Design the housing of a two-finger air gripper (7 bar, dusty factory, 2,000 a year) that fits between fingers 82 mm apart. From the mounting face's centre, two 20 mm pistons run along the travel 30.5 mm down and 15 mm either side, ending 17 mm out; end covers reach 31.5 out, then plate and 21-bore ring, 1 mm each; 10 mm racks run 10.5 mm down and 14.1 mm either side in 12 x 8 bushes with 14 mm wipers, meshing with a 22 x 8 mm pinion on an 8 mm press-in axle under a 27 mm cover and circlip. The face takes four M6 on 58 x 52, two M6 through-bolts 54 apart along the travel, a 27 H9 spigot and 4 mm dowels 52 apart; rear: two M6 38 apart, 11 down; front: two M5 ports driving the pistons oppositely; both: switches in 5.8 mm grooves.

The switch grooves run full length, so an extruded 6063 section gives them without milling. It is sawn to 71 mm, which leaves 5.5 mm to each finger, then machined and hard anodised for the seals to run on.

The same section has a 15 mm rib underneath. Two 2.5 mm galleries run along it and carry air from each end of the front cylinder to the opposite end of the rear one. They pass the 6.6 mm bolt holes with 1.05 mm of wall. Balls of 3 mm, pressed in to a shoulder, close every air drilling but the two ports.

Each air hole opens into a 21 mm relief, 14.5 to 21 mm from the middle, with 30° ramps that lead the piston seal back into the bore. Apart from these reliefs the bores widen to 21 mm only at their mouths, so the covers centre in the cylinder itself. Between a mouth and a bolt hole 1.5 mm remains. The axle's hole goes 9 mm into the pinion pocket's floor, between the cylinders.

CAD program (CadQuery, mm):

```python
"""Body. X runs along the travel and the front faces -Y; the mounting face is on top, centred at (0, 0, 70), and z = 0 is level with the fingertips."""

from math import cos, radians, sin, sqrt, tan
import cadquery as cq

HEIGHT = 70                     # fingertips to mounting face
STROKE = 20                     # each finger
RACK_Y, RACK_Z = 14.1, HEIGHT - 10.5
ROD_Y, ROD_Z = 15, RACK_Z - 20
EDGE = 0.3                      # broken edges and small lead-ins
LEAD = 0.5                      # lead-ins of bores and shaft ends
M6, M6_PITCH = 6, 1
M5, M5_PITCH = 5, 0.8
BODY_L, BODY_W, BODY_H = 71, 65, 46
END_X, SIDE_Y, BOTTOM_Z = BODY_L / 2, BODY_W / 2, HEIGHT - BODY_H
CORNER_R, LIP_R = 0.8, 0.4
SWITCH_MOUTH, SWITCH_BACK, SWITCH_DEPTH, SWITCH_PITCH = 5.8, 6.8, 5, 14.2   # grooves for magnetic switches
RIB_W, RIB_FLANK = 15, 40                                   # the underside's middle rib, and its flanks' lean from upright
VALLEY_Y, VALLEY_SLOPE = 14.5, 43                           # outer edge and slope of the valley on each side of it
VALLEY_DEPTH = (VALLEY_Y - RIB_W / 2) / (tan(radians(RIB_FLANK)) + 1 / tan(radians(VALLEY_SLOPE)))
MOUNT_X, MOUNT_Y, MOUNT_DEPTH = 58, 52, 12                  # 4 x M6
BOLT_D, BOLT_PITCH = 6.6, 54                                # M6 clearance, ISO 273 medium
DOWEL_D, DOWEL_SLOT, DOWEL_DEPTH, DOWEL_LEAD = 4, 5, 4, 0.2 # 4 H9 for ISO 2338 dowels
SIDE_PITCH, SIDE_Z, SIDE_DEPTH = 38, HEIGHT - 11, 7         # 2 x M6 in the rear face
TAP_RUNOUT = 3                                              # core hole past a blind thread
PORT_PITCH, PORT_Z, PORT_DEPTH, PORT_CHAMFER = 32, HEIGHT - 11, 6, 0.15     # M5 x 0.8 air ports
AIR_D, DROP_Y, DROP_DEPTH = 2.5, -23, 27.5                  # from each port down into the front cylinder
BALL, BALL_GRIP, BALL_LEAD = 3, 0.05, 0.15                  # a pressed-in ball closes each drilling, flush with its face
BALL_SEAT = (BALL + sqrt(BALL**2 - AIR_D**2)) / 2           # it stops on a shoulder
GALLERY_Y, GALLERY_RISE, GALLERY_DEPTH = 5.6, 5, 36         # two along the rib, beside the bolt holes, drilled from both ends
RISER_X, RISER_DEPTH = 17, 12                               # from the rib's face through each gallery into the near cylinder
SLANT_X, SLANT_DEPTH = {1: -16, -1: -19.5}, 20              # from its rear and front flank through each gallery into the far one
CHAMBER_D, CHAMBER_FROM, CHAMBER_TO = 21, 14.5, 21          # every air hole opens into this relief, clear of the piston seal
CHAMBER_RAMP = 30                                           # degrees; it leads the seal back into the bore
BUSH_D = 12
BUSH_L = 8
RACK_PASSAGE = 10.5
WIPER_MOUTH, WIPER_LEAD = 12.4, 0.2
WIPER_D, WIPER_GROOVE, WIPER_L = 14, 1.2, 2                 # the wiper's flange snaps in behind the mouth
BORE = 20
STACK_L = 14
MOUTH = 21
FLANGE_L = 3
COVER_FLOAT = 0.25                                          # it goes in so much further, and the ring finds its groove
BUMPER_T = 2.5
NOSE_RECESS = 1.5
COVER_L = 13.5
PLATE_T = 1
END_RING_D = 22
END_RING_T = 1
END_RING_GROOVE = 1.1
BUMPER_X = (STACK_L + STROKE) / 2
COVER_X = BUMPER_X + BUMPER_T - NOSE_RECESS
PLATE_X = COVER_X + COVER_L
COVER_SEAT_X = PLATE_X - FLANGE_L + LEAD - COVER_FLOAT      # the cylinder's lead-in stops the flange's cone
END_RING_X = PLATE_X + PLATE_T
END_GROOVE_X = END_RING_X + END_RING_T - END_RING_GROOVE
PINION_W = 8
AXLE = 8
AXLE_SEAT = 9
COLLAR_T = 1
POCKET_D = 23
PINION_Z = RACK_Z - PINION_W / 2
POCKET_Z = PINION_Z - COLLAR_T
RECESS_D, RECESS_DEPTH = 27, 1.5                            # 27 H9 locating recess
CIRCLIP_D, CIRCLIP_T, CIRCLIP_GROOVE = 28.4, 1.2, 1.3       # DIN 472 27 x 1.2 and its groove
LID_T = 1.5
LID_FLOAT = 0.2                                             # pressed down so far, it lets the circlip in
LID_TOP = HEIGHT - RECESS_DEPTH - CIRCLIP_T
LID_SEAT_Z = LID_TOP - LID_T - LID_FLOAT
SIDES = (1, -1)


def ring_of(outline):
    """Revolves a closed (radius, z) outline about Z."""
    return cq.Workplane("XZ").polyline(outline).close().revolve(360, (0, 0, 0), (0, 1, 0))


def bored(*steps):
    """The room of a stepped bore below z = 0: each step is (diameter, depth, lead-in)."""
    outline, top = [(0, 0)], 0
    for d, depth, lead in steps:
        outline += [(d / 2 + lead, -top), (d / 2, -top - lead)] if lead else [(d / 2, -top)]
        outline.append((d / 2, -depth))
        top = depth
    return ring_of([*dict.fromkeys(outline), (0, -top)])


def drill_point(d, angle):
    return d / 2 / tan(radians(angle / 2))


def drilled(d, depth, angle=140):
    """The room of a drilled hole below z = 0, with its point."""
    return ring_of([(0, 0), (d / 2, 0), (d / 2, -depth), (0, -depth - drill_point(d, angle))])


def groove(d, z, width):
    """The room of a ring groove from z upwards."""
    return cq.Workplane(origin=(0, 0, z)).circle(d / 2).extrude(width)


def at(planes):
    """A workplane with a point on each plane, turned with it."""
    return cq.Workplane().pushPoints([plane.location for plane in planes])


def cut_at(body, points, *rooms):
    """Cuts each room from the body at every point."""
    for room in rooms:
        body = body.cut(points.eachpoint(lambda loc: room.val().moved(loc), True))
    return body


def end_face(side, y, z):
    """A place on the body's right (1) or left (-1) end, its Z pointing out."""
    return cq.Plane((side * END_X, y, z), normal=(side, 0, 0))


def drop_mouths():
    return [cq.Plane((side * PORT_PITCH / 2, DROP_Y, HEIGHT)) for side in SIDES]


def gallery_mouths():
    return [end_face(end, row * GALLERY_Y, BOTTOM_Z + GALLERY_RISE) for end in SIDES for row in SIDES]


def riser_mouths():
    return [cq.Plane((RISER_X, row * GALLERY_Y, BOTTOM_Z), normal=(0, 0, -1)) for row in SIDES]


def slant_mouths():
    """Square to the rib's flanks, each in line with its gallery."""
    lean = radians(RIB_FLANK)
    wall = (RIB_W / 2 - GALLERY_Y) * cos(lean) + GALLERY_RISE * sin(lean)
    return [cq.Plane((SLANT_X[row], row * (GALLERY_Y + wall * cos(lean)), BOTTOM_Z + GALLERY_RISE - wall * sin(lean)),
                     normal=(0, row * cos(lean), -sin(lean))) for row in SIDES]


def cross_over():
    """Mouths, depths and lead-ins of the drillings that carry the air to the rear cylinder; a valley has no room for a countersink.
    The rear gallery joins front left to rear right (close), the front one front right to rear left (open)."""
    return [(gallery_mouths(), GALLERY_DEPTH, BALL_LEAD), (riser_mouths(), RISER_DEPTH, BALL_LEAD), (slant_mouths(), SLANT_DEPTH, 0)]


def body_section():
    """The extrusion's outline, as (y, z)."""
    half = [(RIB_W / 2, BOTTOM_Z, LIP_R), (RIB_W / 2 + VALLEY_DEPTH * tan(radians(RIB_FLANK)), BOTTOM_Z + VALLEY_DEPTH, LIP_R),
            (VALLEY_Y, BOTTOM_Z, CORNER_R), (SIDE_Y, BOTTOM_Z, CORNER_R)]
    for z in (ROD_Z - SWITCH_PITCH / 2, ROD_Z + SWITCH_PITCH / 2):
        half += [(SIDE_Y, z - SWITCH_MOUTH / 2, LIP_R), (SIDE_Y - SWITCH_DEPTH, z - SWITCH_BACK / 2, CORNER_R),
                 (SIDE_Y - SWITCH_DEPTH, z + SWITCH_BACK / 2, CORNER_R), (SIDE_Y, z + SWITCH_MOUTH / 2, LIP_R)]
    half.append((SIDE_Y, HEIGHT, CORNER_R))
    corners = half + [(-y, z, r) for y, z, r in reversed(half)]
    section = cq.Sketch().polygon([c[:2] for c in corners + corners[:1]])
    for y, z, r in corners:
        section = section.reset().vertices(cq.selectors.NearestToPointSelector((y, z, 0))).fillet(r)
    return section.reset()


top = cq.Workplane(origin=(0, 0, HEIGHT))
front = cq.Workplane(cq.Plane((0, -SIDE_Y, PORT_Z), (1, 0, 0), (0, -1, 0)))
rear = cq.Workplane(cq.Plane((0, SIDE_Y, SIDE_Z), (1, 0, 0), (0, 1, 0)))
ramp = (CHAMBER_D - BORE) / 2 / tan(radians(CHAMBER_RAMP))
body = cq.Workplane("YZ").placeSketch(body_section()).extrude(END_X, both=True)

# Cylinders with cover seats, ring grooves and reliefs; rack passages with bush seats and wiper grooves
cylinder_ends = [end_face(end, row * ROD_Y, ROD_Z) for end in SIDES for row in SIDES]
chamber = ring_of([(0, CHAMBER_FROM - ramp), (BORE / 2, CHAMBER_FROM - ramp), (CHAMBER_D / 2, CHAMBER_FROM),
                   (CHAMBER_D / 2, CHAMBER_TO), (BORE / 2, CHAMBER_TO + ramp), (0, CHAMBER_TO + ramp)])
body = cut_at(body, at(cylinder_ends),
              bored((MOUTH, END_X - COVER_SEAT_X, EDGE), (BORE, END_X, LEAD)),
              groove(END_RING_D, END_GROOVE_X - END_X, END_RING_GROOVE),
              chamber.translate((0, 0, -END_X)))
rack_ends = [end_face(end, row * RACK_Y, RACK_Z) for end in SIDES for row in SIDES]
body = cut_at(body, at(rack_ends),
              bored((WIPER_MOUTH, WIPER_L, WIPER_LEAD), (BUSH_D, WIPER_L + BUSH_L, WIPER_LEAD), (RACK_PASSAGE, END_X, 0)),
              groove(WIPER_D, -WIPER_L, WIPER_GROOVE))

# Locating recess, circlip groove, pinion pocket and axle seat
body = cut_at(body, top.pushPoints([(0, 0)]),
              bored((RECESS_D, HEIGHT - LID_SEAT_Z, EDGE), (POCKET_D, HEIGHT - POCKET_Z, 0),
                    (AXLE, HEIGHT - POCKET_Z + AXLE_SEAT, EDGE)),
              groove(CIRCLIP_D, -RECESS_DEPTH - CIRCLIP_GROOVE, CIRCLIP_GROOVE))

# Mounting threads, through holes and the dowel hole
body = cut_at(body, top.rarray(MOUNT_X, MOUNT_Y, 2, 2),
              bored((M6, MOUNT_DEPTH, EDGE)), drilled(M6 - M6_PITCH, MOUNT_DEPTH + TAP_RUNOUT))
body = cut_at(body, top.rarray(BOLT_PITCH, 1, 2, 1), bored((BOLT_D, BODY_H, EDGE)))
body = cut_at(body, top.pushPoints([(0, MOUNT_Y / 2)]), bored((DOWEL_D, DOWEL_DEPTH, DOWEL_LEAD)))
body = body.cut(top.pushPoints([(0, -MOUNT_Y / 2)]).slot2D(DOWEL_SLOT, DOWEL_D, 90).extrude(-DOWEL_DEPTH))
body = body.edges(cq.selectors.BoxSelector((-DOWEL_D, -MOUNT_Y / 2 - DOWEL_SLOT, HEIGHT - 0.5),
                                           (DOWEL_D, -MOUNT_Y / 2 + DOWEL_SLOT, HEIGHT + 0.5), boundingbox=True)).chamfer(DOWEL_LEAD)

# Ports and the rear mounting threads
body = cut_at(body, front.rarray(PORT_PITCH, 1, 2, 1),
              bored((M5, PORT_DEPTH, PORT_CHAMFER)), drilled(M5 - M5_PITCH, SIDE_Y + DROP_Y))
body = cut_at(body, rear.rarray(SIDE_PITCH, 1, 2, 1),
              bored((M6, SIDE_DEPTH, EDGE)), drilled(M6 - M6_PITCH, SIDE_DEPTH + TAP_RUNOUT))

# Drops from the ports into the front cylinder and the cross-over to the rear one, each with its ball seat
for mouths, depth, lead in [(drop_mouths(), DROP_DEPTH, BALL_LEAD), *cross_over()]:
    body = cut_at(body, at(mouths), bored((BALL - BALL_GRIP, BALL_SEAT, lead)), drilled(AIR_D, depth, angle=118))

result = body
```
